The lower half of a 2.5 kg vacuum cleaner's floor head closes against a cover on a level plane 24 mm above the floor, with a 254 mm lamp lens across its front. With x from mid-width and y rearward from the neck's pivot, that plane halves a 49 mm roller on y = -102, its bearings (9 x 4 mm from x = -110.9, 7 x 3 from -122.8, and 9 x 4 from 115.7, which must leave downward), a 27.7 x 38 mm motor on y = -50.6 from x = -112, and a 34 mm turning duct on x = 0 that leaves the rear at y = -32. A sprung lock at x = 119.75 holds the last bearing up, and slides 7 mm rearward to free it. A circuit board is screwed to two posts at x = 66 and 104, y = -51, 14.5 mm above the floor. Rear wheels run on 5 mm pins outside x = ±40 at y = 3, 18 mm up, and 14 x 8 mm front wheels on 1.5 mm pins at x = ±119.75, y = -120.3, 7 mm up; expect grit, hair, 25 N and 200,000 a year.

So many seats at this volume call for one ABS moulding, with 2 mm walls and 0.6 degrees of draft. The drive lies on the parting, so each seat is an open half, and the mould needs only four side pins, for the axle holes.

The sole stands 4 mm off the floor. The suction opening runs on under the front bar, 13 mm above the floor, so that crumbs reach the roller. A slot below the idle bearing lets it out. Twenty comb teeth reach 1.5 mm into the pile and strip hair.

Each rear wheel sits on a channel-shaped leg, 10 mm wide and 13 deep. Half of 25 N at 35 mm from the root gives about 3 MPa.

Six screws enter from below. One joint is round and locates; the rest are slotted toward it by up to 1 mm, as base and cover shrink unequally.

The part in CadQuery (millimetres):

```python
"""Base. Its inside is up; z = 0 is the parting plane, 24 above the floor."""

from math import radians, tan
import cadquery as cq

WALL, DRAFT, PLAY = 2, 0.6, 0.2
AXLE_Z = 24
PILOT, SCREW_SEAT, SPREAD = 2.3, 3, 0.003  # for 2.9 thread-forming screws; the share by which two mouldings may differ in length
HEAD_X = 127.5
HEAD_FRONT = -130
HEAD_REAR = -32
SOLE = -20
CHAMBER_X = 112
CHAMBER_REAR = -70
BUMPER_Z = (-11, 2.5)
LAMP_WIRE_X = 117
ROLLER_Y = -102
BEARING_X = 110.9
OUTER_X = 122.8
IDLE_X = 115.7
OUTER_FLANGE, DOG_PLAY = (8.1, 0.8), 0.3  # the second bearing's flange, and its end play in the groove of base and cover
BELT_X = 117.8
MOTOR_Y = -50.6
MOTOR_D = 27.7
MOTOR_L = 38
SWIVEL_D = 34
CRADLE_X = -107
FRONT_PIN_HOLE = 1.49
PIN_HOLE = 4.92
SWIVEL_NOSE = CHAMBER_REAR - 1.5
SEAL_Y = CHAMBER_REAR + 0.8
SEAL_D = 31.7
REAR_WHEEL_D = 36
REAR_WHEEL_Y = 3
LEG_X = (30, 40)
FRONT_WHEEL_D, FRONT_WHEEL_Y, END_X = 14, -120.3, 119.75
REAR_WHEEL_Z, FRONT_WHEEL_Z = REAR_WHEEL_D / 2 - AXLE_Z, FRONT_WHEEL_D / 2 - AXLE_Z
CORNER_X, CORNER_Y = 109.3, -72.6  # screws in the corners of the roller's chamber
HEAD_SCREWS = [(-END_X, -40.5), (END_X - 1, -40.5), *((s * x, y) for x, y in ((45, -51), (CORNER_X, CORNER_Y)) for s in (-1, 1))]
LOCK_SEAT = -60
LOCK_STROKE = 7
LOCK_Z = -13.5
LOCK_GRIP = (-92, -81)
HEAD_BOARD, HEAD_BOARD_HOLES = (85, -51, -9.5), [(-19, 0), (19, 0)]
X, Y, Z = cq.Vector(1, 0, 0), cq.Vector(0, 1, 0), cq.Vector(0, 0, 1)
SIDES = (-1, 1)


def lean(length, draft=DRAFT):
    return abs(length) * tan(radians(draft))


def boss(at, way, d, length, draft=DRAFT):
    """A round boss or hole, d across where it starts, that narrows along its way."""
    return cq.Workplane(cq.Plane(at, normal=way)).circle(d / 2).extrude(length, taper=draft)


def wedge(x, y, z, draft=DRAFT):
    """A box over three spans that narrows from the start to the end of the z span."""
    u, v, h = (abs(s[1] - s[0]) for s in (x, y, z))
    e = lean(h, draft)
    middle = tuple(sum(s) / 2 for s in (x, y, z))
    plane = cq.Plane(middle, X, -Y if z[1] > z[0] else Y)
    return cq.Workplane(plane).wedge(u, h, v, e, e, u - e, v - e)


def span(half, middle=0):
    return middle - half, middle + half


def screw_joints(points, way, fixed):
    """Place and slot of each screw on a parting, z toward the head. The fixed one is round and locates; the others are slotted toward it."""
    joints = []
    for point in points:
        off = cq.Vector(*point, 0) - cq.Vector(*points[fixed], 0)
        plane = cq.Plane((*point, 0), off if off.Length else Y, way)
        joints.append((plane, round(2 * SPREAD * off.Length, 1)))
    return joints


def oblong(place, d, slot, z, draft=0):
    """Round, or drawn out along x by the slot; d wide where the span z starts, and wider toward its end."""
    wide = d + 2 * lean(z[1] - z[0], draft)
    end = cq.Workplane(place).workplane(offset=z[1])
    profile = end.slot2D(slot + wide, wide) if slot else end.circle(wide / 2)
    return profile.extrude(z[0] - z[1], taper=draft)


def screw_tower(body, joints, depth):
    """The head's side of a screwed joint."""
    for place, slot in joints:
        body = body.union(oblong(place, 8.6, slot, (0, depth), DRAFT))
    return body


def screw_well(body, joints, depth):
    """Nest for the boss's nose, clearance hole, and room for the head."""
    for d, z, draft in ((6.1, (0, 1), 0), (3.2, (1, SCREW_SEAT), 0), (6, (SCREW_SEAT, depth), DRAFT)):
        for place, slot in joints:
            body = body.cut(oblong(place, d, slot, z, draft))
    return body


HEAD_JOINTS = screw_joints(HEAD_SCREWS, -Z, 2)


def drive_ribs(depth):
    """Pads for the pulley's two bearings, the motor's cradle and a rib that keeps its pulley on, alike in base and cover"""
    pad = wedge((-CHAMBER_X - 1, -BEARING_X - 4), span(6, ROLLER_Y), (0, depth), draft=-DRAFT)
    saddle = [wedge((1 - HEAD_X, -OUTER_X - 0.3), span(1.2, ROLLER_Y + s * 3.7), (0, depth), draft=-DRAFT) for s in SIDES]
    keeper = wedge((1 - HEAD_X, -BELT_X - 6.2), span(0.8, MOTOR_Y), (0, depth), draft=-DRAFT)
    return [pad, *saddle, keeper] + [wedge(span(half, x), (CHAMBER_REAR + 1, HEAD_REAR - 1.5), (0, depth), draft=-DRAFT) for half, x in ((1, CRADLE_X), (1.9, MOTOR_L - CHAMBER_X))]


def seal_pad(depth, draft):
    """Thickens the chamber's rear wall into a lip that bears the swivel's nose and keeps its O-ring in"""
    return wedge(span(SWIVEL_D / 2 + WALL), (SWIVEL_NOSE, CHAMBER_REAR + 1), (0, depth), draft=draft)


def bearing_seat(x, side, d, width, relief):
    """Its shoulder touches the outer ring only."""
    at, way = (x * side, ROLLER_Y, 0), X * side
    return boss(at, way, d, width, 0).union(boss(at, way, d - 1.8, width + relief, 0))


def drive_seats():
    """Half seats on the parting: a floating 684 bearing, an F683 held both ways by its flange, 385 can motor, swivel"""
    motor = (
        cq.Workplane("XY", origin=(-CHAMBER_X, MOTOR_Y, 0))
        .polyline([(-3, 0), (-3, 5.05), (0, 5.05), (0, MOTOR_D / 2), (MOTOR_L, MOTOR_D / 2), (MOTOR_L, 12), (MOTOR_L + 3, 12), (MOTOR_L + 3, 0)])
        .close()
        .revolve(360, (0, 0, 0), (1, 0, 0))
    )
    return [
        boss((-BEARING_X, ROLLER_Y, 0), -X, 9, 5, 0),
        bearing_seat(OUTER_X, -1, 7, 3, 0.3),
        boss((-OUTER_X - 3, ROLLER_Y, 0), X, OUTER_FLANGE[0] + PLAY, OUTER_FLANGE[1] + DOG_PLAY, 0),
        motor,
        boss((0, SEAL_Y - 1, 0), Y, SWIVEL_D + PLAY, HEAD_REAR - SEAL_Y + 2, 0),
        boss((0, SEAL_Y, 0), -Y, SEAL_D + PLAY, 3, 0),
    ]


def base_body():
    body = wedge(span(HEAD_X), (HEAD_FRONT, HEAD_REAR), (0, SOLE)).edges("not >Z").fillet(2)
    for s in SIDES:
        body = body.union(wedge([s * x for x in LEG_X], (HEAD_REAR - 1, REAR_WHEEL_Y + 7), (0, REAR_WHEEL_Z - 7)))  # wheel legs
    return body


def suction_opening():
    """Through the sole, and under the front bar; its rear corners are left for two screws, and a pad between them for the swivel."""
    chamber = wedge(span(CHAMBER_X), (HEAD_FRONT + WALL, CHAMBER_REAR), (0, SOLE), draft=-DRAFT)
    for s in SIDES:
        chamber = chamber.cut(wedge((s * (CORNER_X - 5.1), s * HEAD_X), (CORNER_Y - 4.8, HEAD_REAR), (1, SOLE - 1)))
    chamber = chamber.cut(seal_pad(SOLE, DRAFT))
    return chamber.union(wedge(span(CHAMBER_X + lean(BUMPER_Z[0])), span(4, HEAD_FRONT), (BUMPER_Z[0], SOLE), draft=-DRAFT))


floor = SOLE + WALL
body = base_body().cut(suction_opening())
body = body.cut(wedge((-CHAMBER_X, CHAMBER_X + 5), (CHAMBER_REAR + WALL, HEAD_REAR - WALL), (0, floor)))
for s in SIDES:
    body = (
        body.cut(wedge((s * (CHAMBER_X + WALL), s * (HEAD_X - WALL)), (HEAD_FRONT + WALL, HEAD_REAR - WALL), (0, floor)))
        .cut(wedge((s * (LEG_X[0] + WALL), s * (LEG_X[1] - WALL)), (HEAD_REAR + 0.5, REAR_WHEEL_Y + 5), (0, REAR_WHEEL_Z - 5)))
        .cut(wedge(span(4.25, s * END_X), span(FRONT_WHEEL_D / 2 + 0.3, FRONT_WHEEL_Y), (floor, SOLE)))
        .cut(boss((s * HEAD_X, FRONT_WHEEL_Y, FRONT_WHEEL_Z), X * -s, FRONT_PIN_HOLE, HEAD_X - CHAMBER_X, 0))
        .cut(boss((s * LEG_X[1], REAR_WHEEL_Y, REAR_WHEEL_Z), X * -s, PIN_HOLE, LEG_X[1] - LEG_X[0], 0))
    )

for rib in drive_ribs(floor - 1):
    body = body.union(rib)
for s in SIDES:
    body = body.union(wedge(span(0.7, s * sum(LEG_X) / 2), (CHAMBER_REAR + 1, HEAD_REAR - 1), (0, floor - 1), draft=-DRAFT))  # back the wheel legs
for seat in drive_seats():
    body = body.cut(seat)
body = body.union(wedge(span(1, CRADLE_X), span(1.5, MOTOR_Y), (-MOTOR_D / 2 - 1, -MOTOR_D / 2 + 1.5)))  # keys the motor's can

body = screw_tower(body, HEAD_JOINTS[:4], 1 - floor)
body = screw_well(body, HEAD_JOINTS, -SOLE)

body = body.cut(wedge((CHAMBER_X - 1, IDLE_X), span(2.6, ROLLER_Y), (0, SOLE)))  # the idle pin and its bearing leave this way
body = body.cut(wedge((CHAMBER_X + WALL + 0.4, IDLE_X + 7), span(5, ROLLER_Y), (floor, SOLE)))
body = body.cut(wedge(span(3.7, END_X), (LOCK_GRIP[0], LOCK_GRIP[1] + LOCK_STROKE), (floor, SOLE), draft=0))  # its ends stop the roller lock
body = body.union(wedge((END_X - 4, HEAD_X - 1), (LOCK_SEAT, LOCK_SEAT + WALL), (LOCK_Z + 4, floor - 1), draft=-DRAFT))  # seats the lock's spring

# hair comb, 1.5 deep in the pile
teeth = cq.Sketch().push([(s * x, CHAMBER_REAR - 4) for s in SIDES for x in range(24, 104, 8)]).trapezoid(4, 10, 83, angle=180)
body = body.union(cq.Workplane("XY", origin=(0, 0, -WALL)).placeSketch(teeth).extrude(WALL))

body = body.cut(wedge(span(2, LAMP_WIRE_X), span(3, HEAD_FRONT), (0, -6)))  # for the lamp's wires
body = body.cut(wedge(span(7), span(3, HEAD_FRONT), (0, -0.4)))  # for the stub of the window's gate
for x, y in HEAD_BOARD_HOLES:
    at = (HEAD_BOARD[0] + x, HEAD_BOARD[1] + y, HEAD_BOARD[2])
    body = body.union(boss(at, -Z, 6, 9, draft=-DRAFT)).cut(boss(at, -Z, PILOT + 0.05, 8.7))

result = body
```
